We need a ring that holds a ball bearing in its housing, 300 a year. Measure from the bearing's outer face, outward along the axis.

The bearing is 17 mm across. Only its outer ring may be touched, outside 14 mm diameter; inside that are the seal and the turning inner ring. The housing has an M20 × 1 internal thread whose full form runs from 0.5 to 7 mm. At 7 mm is the housing's face, and a moving carriage comes right up to it, so nothing may stand proud. A shaft collar 9 mm across turns inside the ring from 0 to 3 mm, at 600 rpm; the shaft is 8 mm or less beyond it.

Axial load is 93 N running and 200 N when the drive stalls. The ring is tightened from the open side. The place is open to dust and mild cleaner.

The ring is turned from 303 stainless, which needs no coating against the cleaner. Nose, recess and thread are cut in one chucking, so the pressing face is square to the thread.

It is 6.5 mm long and ends 0.5 mm below the housing's face, clear of the carriage. The nose is 16.6 mm across and 2 mm long. It puts the start of the ring's own thread well inside the housing's full thread. A recess 14 mm across and 1 mm deep keeps the ring off the seal and the inner ring, so it presses only between 14 and 16.6 mm. The 10 mm bore clears the turning collar by 0.5 mm all round.

Nothing may stand proud for an outside hexagon. Two blind holes, 2 mm across and 14.5 mm apart, take a face pin spanner.

CAD program (FreeCAD, mm):

```python
"""Retaining ring."""

import FreeCAD as App
import Part
from FreeCAD import Vector

LEAD_IN = 0.4
RING_D = 20
RING_L, RING_NOSE_D, RING_NOSE_L, RING_BORE = 6.5, 16.6, 2, 10
RING_RECESS_D, RING_RECESS_DEPTH = 14, 1
RING_PIN_D, RING_PIN_PITCH, RING_PIN_DEPTH = 2, 14.5, 2.5  # for a face pin spanner


def bore(d, depth, top):
    """A flat-bottomed hole down from the point top."""
    return Part.makeCylinder(d / 2, depth, top, Vector(0, 0, -1))


def turned(*points):
    """The face of a turned piece's half section, from (radius, z) points."""
    corners = [Vector(x, 0, z) for x, z in points]
    return Part.Face(Part.makePolygon(corners + corners[:1]))


r, nose, c = RING_D / 2, RING_NOSE_D / 2, LEAD_IN
section = turned((RING_RECESS_D / 2, 0), (nose, 0), (nose, RING_NOSE_L), (r - c, RING_NOSE_L), (r, RING_NOSE_L + c), (r, RING_L), (RING_BORE / 2, RING_L),
                 (RING_BORE / 2, RING_RECESS_DEPTH), (RING_RECESS_D / 2, RING_RECESS_DEPTH))
ring = section.revolve(Vector(0, 0, 0), Vector(0, 0, 1), 360)
for x in (-1, 1):
    ring = ring.cut(bore(RING_PIN_D, RING_PIN_DEPTH, Vector(x * RING_PIN_PITCH / 2, 0, RING_L)))

result = ring
Part.show(result)
```
